The outer end of a prosthetic little finger fits over a spigot and presses on objects with a pad about 35 mm from the finger's middle joint. Measured from that joint, the spigot is 8 mm thick from 8.5 to 18 mm, tapers to 7 mm at 23.5 mm and lies 0.6 mm toward the back; two 1.5 mm cross pins, 10 mm long, hold the tip at 11.5 and 16 mm, 1.4 mm toward the palm. The part behind it ends at 8.5 mm, 12.8 mm wide and 11.9 mm deep, and a 3 mm return spring leaves it near the back and needs room to move as the finger bends. The pad takes up to 13 N, the hand wears a glove, and 200 tips are needed a year.

The tip starts 11.6 mm wide, just inside the outline of the part behind it, narrows to about 9 mm and curves toward the palm, so that its pad meets the object. The pad is a flat, set across the curved end, with its edge rounded by 0.7 mm to spare the glove. The tip steps in by 0.6 mm all round 28 mm from the joint, and a sharp edge there would wear the glove, so it is rounded by 0.4 mm. A radius of 0.5 mm wouldn't fit: on the palm side, where the wall leans out by some 20°, it would take up 0.7 mm of the step.

The socket follows the spigot with 0.2 mm of play on the diameter, taper included. The two pins therefore carry the load: 13 N acts 21.5 mm beyond their middle, and over their spacing of 4.5 mm that makes about 70 N on the more loaded pin. The walls beside the socket, about 1.25 mm thick where that pin goes through, bear it with some 19 MPa, which PA12 stands.

The pin holes are drilled 0.05 mm under size after printing, so the pins sit tight; a shallow spot surrounds each mouth. A slanting channel of 3.4 mm at the back leaves room for the spring. At 200 a year a mould for this curved shape wouldn't pay.

The model, in FreeCAD:

```python
"""Little fingertip."""

import math

import FreeCAD as App
import Part
from FreeCAD import Vector

SNUG = 0.05
FORK_END = 8.5
SPIGOT_D = 8
SPIGOT_Y = 0.6
SPIGOT_END = 18
SPIGOT_NOSE = (7, 23.5)  # diameter and end of the spigot's taper
PIN_D = 1.5
TIP_PINS, TIP_SPOT = [(-1.4, 11.5), (-1.4, 16)], (3, 0.3)
SPRING_OD = 3
TIP_ROWS = [(FORK_END, 5.8, -5.2, 6.5), (14, 5.5, -4.8, 5.9), (20, 5.3, -4.9, 5.7), (25, 5.3, -6, 5.2), (28, 5.3, -7.1, 4.3)]
TIP_END_ROWS = [(27.5, 4.7, -6.3, 3.9), (33, 4.6, -8.3, 0.8), (38, 4.4, -11.3, -2.2), (46, 4.2, -16, -7.2)]
SHORT_PAD = (-5.4, 35.3)
PAD_ANGLE = 58
PAD_EDGE = 0.7
STEP_EDGE = 0.4  # rounds the step at the end of TIP_ROWS, and just fits on it at the palm side
X = Vector(1, 0, 0)
Z = Vector(0, 0, 1)


def polar(r, degrees, about=(0, 0)):
    return about[0] + r * math.cos(math.radians(degrees)), about[1] + r * math.sin(math.radians(degrees))


def cross_hole(y, z, d, width=40):
    return Part.makeCylinder(d / 2, width, Vector(-width / 2, y, z), X)


def spline(points, start, end):
    """A cubic edge through the points at parameters 0, 1, 2..., with these derivatives at its ends."""
    n = len(points) - 1
    terms = [(start, 0)]
    for i in range(1, n):
        r, c = terms[-1]
        c = 1 / (4 - c)
        terms.append((((points[i + 1] - points[i - 1]) * 3 - r) * c, c))
    slopes = [end]
    for r, c in terms[::-1]:
        slopes.append(r - slopes[-1] * c)
    slopes = slopes[::-1]
    poles = [points[0], points[0] + start * (1 / 3)]
    for i in range(1, n):
        poles.append(points[i] * 2 - points[i + 1] + (slopes[i] * 2 + slopes[i + 1]) * (1 / 3))
    poles += [points[n] - end * (1 / 3), points[n]]
    curve = Part.BSplineCurve()
    curve.buildFromPolesMultsKnots(poles, [4] + [1] * (n - 1) + [4], [float(i) for i in range(n + 1)], False, 3)
    return curve.toShape()


def section(z, x0, x1, y0, y1, mid, front, back):
    """A closed curve at height z; fullness 2 is an ellipse, 6 nearly a rectangle."""
    x, half, edges = (x0 + x1) / 2, (x1 - x0) / 2, []
    for high, power in ((y1 - mid, back), (y0 - mid, front)):
        turns = [k * math.pi / 400 for k in range(401)]
        fine = [Vector(x + half * math.copysign(abs(math.cos(t)) ** (2 / power), math.cos(t)), mid + high * round(math.sin(t), 9) ** (2 / power), z) for t in turns]
        run = [0]
        for a, b in zip(fine, fine[1:]):
            run.append(run[-1] + (b - a).Length)
        points = [fine[0]]
        for k in range(1, 14):
            s = run[-1] * k / 14
            i = next(j for j in range(400) if run[j + 1] > s)
            points.append(fine[i] + (fine[i + 1] - fine[i]) * ((s - run[i]) / (run[i + 1] - run[i])))
        points.append(fine[-1])
        way = math.copysign(run[-1] / 14, high)
        edges.append(spline(points, Vector(0, way, 0), Vector(0, -way, 0)))
    return Part.Wire(edges)


def body(rows, count=24):
    """A smooth solid along z through the rows, lofted at even steps so that it doesn't bulge between them."""
    steps = [math.hypot(b[0] - a[0], max(abs(v - u) for u, v in zip(a[1:5], b[1:5]))) for a, b in zip(rows, rows[1:])]
    rates = [[(v - u) / h for u, v in zip(a, b)] for a, b, h in zip(rows, rows[1:], steps)]
    slopes = [rates[0], *([2 * p * q / (p + q) if p * q > 0 else 0 for p, q in zip(a, b)] for a, b in zip(rates, rates[1:])), rates[-1]]
    wires = []
    for i in range(count):
        s, k = i * sum(steps) / (count - 1), 0
        while k < len(steps) - 1 and s > steps[k]:
            s, k = s - steps[k], k + 1
        t, h = s / steps[k], steps[k]
        wires.append(section(*[(1 + 2 * t) * (1 - t) ** 2 * a + t * (1 - t) ** 2 * h * p + t * t * (3 - 2 * t) * b + t * t * (t - 1) * h * q
                               for a, b, p, q in zip(rows[k], rows[k + 1], slopes[k], slopes[k + 1])]))
    return Part.makeLoft(wires, True, False, False, 8)


def limb(rows, count=24):
    """A symmetric body from rows of z, half width, front and back."""
    return body([(z, -half, half, y0, y1, (y0 + y1) / 2, 2.1, 2.1) for z, half, y0, y1 in rows], count)


PIN_HOLE = PIN_D - SNUG


def pin_spots(pins, rows):
    """What a shallow spot round each end of a tip's pins takes away."""
    spots = [cross_hole(y, z, TIP_SPOT[0], 20) for y, z in pins]
    return spots[0].multiFuse(spots[1:]).cut(limb([(z, half - TIP_SPOT[1], *rest) for z, half, *rest in rows], 12))


pad = Vector(0, *SHORT_PAD)
pad_normal = Vector(0, *polar(1, 90 + PAD_ANGLE))
nose, end = SPIGOT_NOSE

tip = limb(TIP_END_ROWS, 12)
tip = tip.cut(Part.makeCylinder(30, 40, pad, pad_normal))
tip = tip.makeFillet(PAD_EDGE, [e for e in tip.Edges if abs((e.CenterOfMass - pad).dot(pad_normal)) < 1e-3])

# its outer end is rounded to spare the glove
root = limb(TIP_ROWS, 12)
root = root.makeFillet(STEP_EDGE, [e for e in root.Edges if e.CenterOfMass.z > TIP_ROWS[-1][0] - 0.01])
tip = tip.fuse(root).removeSplitter()

tip = tip.cut(pin_spots(TIP_PINS, TIP_ROWS))

spigot_r, nose_r = (SPIGOT_D + 0.2) / 2, (nose + 0.2) / 2
tip = tip.cut(Part.makeCylinder(spigot_r, SPIGOT_END + 0.3 - FORK_END, Vector(0, SPIGOT_Y, FORK_END), Z))
tip = tip.cut(Part.makeCone(spigot_r, nose_r, end - SPIGOT_END, Vector(0, SPIGOT_Y, SPIGOT_END + 0.3), Z))

# room for the spring of the half-bent finger
along = Vector(0, -0.12, 1).normalize()
tip = tip.cut(Part.makeCylinder((SPRING_OD + 0.4) / 2, 9.5, Vector(0, 3.5, FORK_END) - along * 0.5, along))

for y, z in TIP_PINS:
    tip = tip.cut(cross_hole(y, z, PIN_HOLE))

result = tip
Part.show(result)
```
